- Closes the underside of a drone's motor pod, which holds a potted speed controller and its plugs.
- Datum: motor axis, on the pod's lower face. x points away from the aircraft.
- The face runs from x = -50 to 30. It is 44 mm wide and narrows to 28 mm at the inner end.
- The pod has M2.5 threads at (23, ±15) and (-22, ±17).
- Its cavity is 40 mm wide between x = -17 and 18.5, and 26 mm wide inboard of that.
- The controller needs cooling air. It may get wet, but water must not collect.
- Nothing may stand proud into the airflow below, screw heads included.
- Loads: handling and propeller wash only.
- 400 a year.

Since the contents are potted, this cover can be open: it guards and ventilates, and has no seal. Seven slots, 20 x 3 mm, give about 400 mm² for air. They face down, so the same slots let water out. They lie between x = -31.5 and 13.5, inside the cavity's width, with 4 mm of material between them.

The plate follows the pod's outline and is 2.5 mm thick. The M2.5 countersinks take about 1.4 mm of that, so the heads lie flush with material left under them. The outer edge has a 0.6 mm chamfer.

Two pegs, 20 mm long and 1.5 mm high, enter the cavity with 0.3 mm of play a side and centre the cover across the pod while the screws are started.

I print it in PA12 and paint it. At 400 a year a flat part with slots and pegs is cheap to print and needs no tool.

The part in build123d (millimetres):

```python
"""Pod cover, way up as fitted. The pod's lower face is z = -11.5; z = 0 is the axis of the drone's arm."""

from build123d import *

CLEAR = {2: 2.4, 2.5: 2.9, 3: 3.4, 4: 4.5, 5: 5.5}    # ISO 273 clearance holes
POD_W, POD_H, POD_NOSE, POD_CORNER = 44, 28, 30, 14
NECK_W, NECK_X, NECK_END, SHOULDER_X = 28, -50, -42, -20
COVER_T = 2.5
POD_WALL = 2
POD_ROOM_X = -39
ROOM_X, ROOM_Y, ROOM_NECK, ROOM_NOSE = (-17, 18.5), POD_W / 2 - POD_WALL, 13, 10.5
POD_BOTTOM = COVER_T - POD_H / 2
COVER_SCREWS = [(x, s * y) for x, y in ((23, 15), (-22, 17)) for s in (1, -1)]
POST_D, POST_H = 28, 24
HUMP_X, HUMP_H = (-48, -16), 2                     # a raised back, only on a cover with a post
POD_GASKET_GAP = 0.7
STUD_D = 10
SEAL_SEAT = (15.2, 1.5)
WALL = 2
UP = (0, 0, 1)
DOWN = (0, 0, -1)
ON_BASE = (Align.CENTER, Align.CENTER, Align.MIN)


def polygon(corners, radius=0, inset=0):
    """A face through corners (x, y) or (x, y, radius)."""
    area = sum(a[0] * b[1] - a[1] * b[0] for a, b in zip(corners, [*corners[1:], corners[0]]))
    corners = corners if area > 0 else corners[::-1]
    with BuildSketch() as sketch:
        Polygon(*(c[:2] for c in corners), align=None)
        for c in corners:
            if r := c[2] if len(c) > 2 else radius:
                fillet(sketch.vertices().sort_by_distance((*c[:2], 0))[0], r)
        if inset:
            offset(amount=-inset, kind=Kind.INTERSECTION)
    return sketch.sketch.face()


def prism(face, plane, start, end, mode=Mode.ADD):
    """Extrudes a face on a plane, between two distances along its normal."""
    extrude(plane.offset(start) * face, end - start, dir=plane.z_dir, mode=mode)


def rods(starts, d, length, mode=Mode.ADD):
    """Cylinders, each from a point along a direction."""
    with Locations(*(Plane(at, z_dir=along) for at, along in starts)):
        Cylinder(d / 2, length, align=ON_BASE, mode=mode)


def rod(at, along, d, length, mode=Mode.ADD):
    rods([(at, along)], d, length, mode)


def block(x, y, z, mode=Mode.ADD):
    """A box between pairs of coordinates."""
    with Locations((min(x), min(y), min(z))):
        Box(*(abs(b - a) for a, b in (x, y, z)), align=Align.MIN, mode=mode)


def hole(at, along, d, depth, **more):
    return {"at": list(at), "along": list(along), "d": d, "depth": depth, **more}


def drill(holes):
    for h in holes:
        rod(h["at"], h["along"], h.get("ream", h["d"]), h["depth"], Mode.SUBTRACT)
        if "tap" in h:
            rod(h["at"], h["along"], h["tap"], h["tap_depth"], Mode.SUBTRACT)
        if h.get("pointed"):
            with Locations(Plane(h["at"], z_dir=h["along"]).offset(h["depth"])):
                Cone(h["d"] / 2, 0, 0.3 * h["d"], align=ON_BASE, mode=Mode.SUBTRACT)
        if "countersink" in h:
            with Locations(Plane(h["at"], z_dir=h["along"])):
                Cone(h["countersink"] / 2, 0, h["countersink"] / 2, align=ON_BASE, mode=Mode.SUBTRACT)


def seal_seat(at, along):
    """The recess for the O-ring round a stud"""
    rod(at, along, *SEAL_SEAT, Mode.SUBTRACT)


def circles(spots, d):
    with Locations(*spots):
        Circle(d / 2, mode=Mode.SUBTRACT)


def pod_outline():
    half = [(NECK_X, NECK_W / 2, 0), (NECK_END, NECK_W / 2, 12), (SHOULDER_X, POD_W / 2, 20), (POD_NOSE, POD_W / 2, POD_CORNER)]
    return polygon([*half, *((x, -y, r) for x, y, r in reversed(half))])


def pod_room():
    """The cavity for the speed controller; it leaves a lug at each cover screw."""
    half = [(POD_ROOM_X, ROOM_NECK, 4.2), (ROOM_X[0] - 1.5, ROOM_NECK, 3), (ROOM_X[0], ROOM_Y, 3.2), (ROOM_X[1], ROOM_Y, 3.2), (ROOM_X[1], ROOM_NOSE, 3), (POD_NOSE - POD_WALL, ROOM_NOSE, 3.2)]
    return polygon([*half, *((x, -v, r) for x, v, r in reversed(half))])


def round_the_room(distance):
    with BuildSketch() as sketch:
        add(pod_room())
        offset(amount=distance)
    return sketch.sketch.face()


post = False    # True makes a different cover, sealed and with a post for an antenna

outer = -POD_H / 2
with BuildPart() as part:
    prism(pod_outline(), Plane.XY, outer, POD_BOTTOM)
    chamfer(part.faces().sort_by(Axis.Z)[0].edges(), 0.6)
    # Pegs that locate it in the cavity
    for y in (1, -1):
        block((-10, 10), (y * (ROOM_Y - 0.3), y * (ROOM_Y - 1.8)), (POD_BOTTOM, POD_BOTTOM + 1.5))
    if post:
        # A rebate for the gasket, whose squeeze is stopped at the screws and over the neck
        with BuildSketch(Plane.XY.offset(POD_BOTTOM)):
            add(pod_outline())
            add(round_the_room(-0.3), mode=Mode.SUBTRACT)
            circles(COVER_SCREWS, CLEAR[2.5] + 1.7)
            with Locations((NECK_END, 0)):
                Rectangle(NECK_W, POD_W, align=(Align.MAX, Align.CENTER), mode=Mode.SUBTRACT)
        extrude(amount=-POD_GASKET_GAP, mode=Mode.SUBTRACT)
        # The raised back, which keeps it flat on the gasket
        with BuildSketch(Plane.XY.offset(outer)):
            add(polygon([(x, s * y) for s in (1, -1) for x, y in ((HUMP_X[0], NECK_W / 2 - 2), (HUMP_X[1], NECK_W / 2 - 0.5))[::s]], 4))
        extrude(amount=-HUMP_H, taper=45)
        rod((0, 0, outer), DOWN, POST_D, POST_H)
        rod((0, 0, POD_BOTTOM), DOWN, POST_D - 2 * WALL, POST_H - 1.5, Mode.SUBTRACT)
        rod((0, 0, outer), DOWN, STUD_D + 0.4, POST_H, Mode.SUBTRACT)
        seal_seat((0, 0, outer - POST_H), UP)
    else:
        # Vents, which also drain it
        with BuildSketch(Plane.XY.offset(outer)):
            with Locations((-9, 0)), GridLocations(7, 0, 7, 1):
                SlotOverall(20, 3, rotation=90)
        extrude(amount=COVER_T, mode=Mode.SUBTRACT)
    drill([hole((x, y, outer), UP, CLEAR[2.5], COVER_T, countersink=5.6) for x, y in COVER_SCREWS])

result = part.part
```
